- Left wall of a three-drawer chest, white, seen from outside. 1,500 a year.
- Datum: inner face, front edge, lower edge. y runs back, z up. Case depth is 520 mm; the top lies at z 652.
- Drawer slides at z 95.5, 312 and 528.5, with 3.5 mm screws at y 55, 215 and 407. An open drawer puts 86 N on a slide, acting about 185 mm in front of the case.
- Rails butt on the inner face. Cam bolts at (y, z) 29, 620; 493.5, 128; 493.5, 510. A 6 mm dowel 20 mm above each.
- A 9 mm back panel slides down from above, centred at y 507, and enters 5.2 mm.
- The top has 34 mm cam bolts at y 70 and 450, and 6 mm dowels at y 102 and 418.
- The base has dowels at the same y, and 4.5 mm screws at y 35, 134, 260, 386 and 485.
- Thickness: up to 20 mm.

This board is mostly a carrier for joints, so I choose 18 mm MDF. It paints well, stays flat, and has enough thickness for fittings in its edges: an 8 mm bolt hole leaves 5 mm on each side.

All bores and the groove that are not in an edge lie on the inner face, so the router works from one side and the outside stays clean for paint.

The back's groove is 9.8 mm wide and 6 mm deep. It runs out at both ends, so that the panel can slide in from above and go right down. Two cam bores, 34 mm below the upper edge and 13.5 mm deep, lock the top without breaking through.

The slide screw holes are 14 mm deep. An open drawer levers on them: 86 N at about 240 mm from the front screw, shared over 352 mm between the end screws, puts about 145 N on the front one. All outer edges are rounded by 2 mm so that the paint holds.

The model, in FreeCAD:

```python
"""Left side."""

import FreeCAD as App
import Part
from FreeCAD import Vector

DEPTH = 520
HEIGHT = 785
BOARD, EASE = 18, 2
GROOVE_D, GROOVE_PLAY = 6, 0.8
BACK_T, BACK_Y = 9, 507  # the back, which squares the case and weighs against open drawers, and its middle
RAIL_H, RAIL_CAM_Z, RAIL_DOWEL_Z = 50, 18, 38  # front and cross rails
CROSS_RAIL_IN = 110  # of the cross rails, from top and base
SETBACK = 2  # of front rail and slides behind the fronts
TOP_CAM_Y, CASE_DOWEL_Y, BASE_SCREW_Y = (70, 450), (102, 418), (134, 260, 386)
FRAME_T = 15
FRAME_W = 70
LEG_H = 98
PAD_T = 2
DRAWERS = 3
GAP = 2.5
BOX_LIFT = 8
BOX_SLIDE_Z = 85
SLIDE_HOLES = (35, 195, 387)
CAM_D = 15
CAM_AT = 34
CAM_DEPTH, BOLT_WAY_D = 13.5, 8  # the Minifix 15 drilling pattern for the board
BOLT_THREAD_L = 11
DOWEL_D, DOWEL_L, DOWEL_IN_FACE = 6, 30, 12
FRAME_Z = PAD_T + LEG_H
CASE_Z, TOP_Z = FRAME_Z + FRAME_T, HEIGHT - BOARD
SIDE_H = TOP_Z - CASE_Z
FRONT_RAIL = (BOARD + SETBACK + BOARD / 2, SIDE_H - RAIL_H)
CROSS_RAILS = [(BACK_Y - (BACK_T + BOARD) / 2, z) for z in (CROSS_RAIL_IN, SIDE_H - CROSS_RAIL_IN - RAIL_H)]
SIDE_SCREW_Y = (FRAME_W / 2, *BASE_SCREW_Y, DEPTH - FRAME_W / 2)  # the end ones hold the front and back of the base frame
FRONT_H = (SIDE_H - (DRAWERS + 1) * GAP) / DRAWERS
LEVELS = [GAP + i * (FRONT_H + GAP) for i in range(DRAWERS)]
SLIDE_Z = [z + BOX_LIFT + BOX_SLIDE_Z for z in LEVELS]
DOWEL_EDGE = DOWEL_L - DOWEL_IN_FACE + 1
BACK_GROOVE_W = BACK_T + GROOVE_PLAY


def pilot(screw):
    return round(0.7 * screw, 1)


def inner_holes(d, depth, points):
    """Holes into the inner face, at (y, z)."""
    return [Part.makeCylinder(d / 2, depth, Vector(0, y, z), Vector(-1, 0, 0)) for y, z in points]


def top_holes(d, depth, ys):
    """Holes down into the middle of the top edge."""
    return [Part.makeCylinder(d / 2, depth, Vector(-BOARD / 2, y, SIDE_H), Vector(0, 0, -1)) for y in ys]


def bottom_holes(d, depth, ys):
    """Holes up into the middle of the bottom edge."""
    return [Part.makeCylinder(d / 2, depth, Vector(-BOARD / 2, y, 0)) for y in ys]


rails = (FRONT_RAIL, *CROSS_RAILS)

side = Part.makeBox(BOARD, DEPTH, SIDE_H, Vector(-BOARD, 0, 0))
side = side.makeFillet(EASE, side.Edges)

# back groove, open at both ends
side = side.cut(
    Part.makeBox(
        GROOVE_D,
        BACK_GROOVE_W,
        SIDE_H + 2 * BACK_GROOVE_W,
        Vector(-GROOVE_D, BACK_Y - BACK_GROOVE_W / 2, -BACK_GROOVE_W),
    )
)

# cam bores
side = side.cut(inner_holes(CAM_D, CAM_DEPTH, [(y, SIDE_H - CAM_AT) for y in TOP_CAM_Y]))
# cam bolt pilots
side = side.cut(inner_holes(3.5, BOLT_THREAD_L + 2, [(y, z + RAIL_CAM_Z) for y, z in rails]))
# dowel holes for the rails
side = side.cut(inner_holes(DOWEL_D, DOWEL_IN_FACE, [(y, z + RAIL_DOWEL_Z) for y, z in rails]))
# screw pilots for the slides
side = side.cut(inner_holes(pilot(3.5), 14, [(BOARD + SETBACK + y, z) for z in SLIDE_Z for y in SLIDE_HOLES]))
# cam bolt holes
side = side.cut(top_holes(BOLT_WAY_D, CAM_AT, TOP_CAM_Y))
# dowel holes for top and base
side = side.cut(top_holes(DOWEL_D, DOWEL_EDGE, CASE_DOWEL_Y))
side = side.cut(bottom_holes(DOWEL_D, DOWEL_EDGE, CASE_DOWEL_Y))
# screw pilots for the base
side = side.cut(bottom_holes(pilot(4.5), 31, SIDE_SCREW_Y))

result = side
Part.show(result)
```
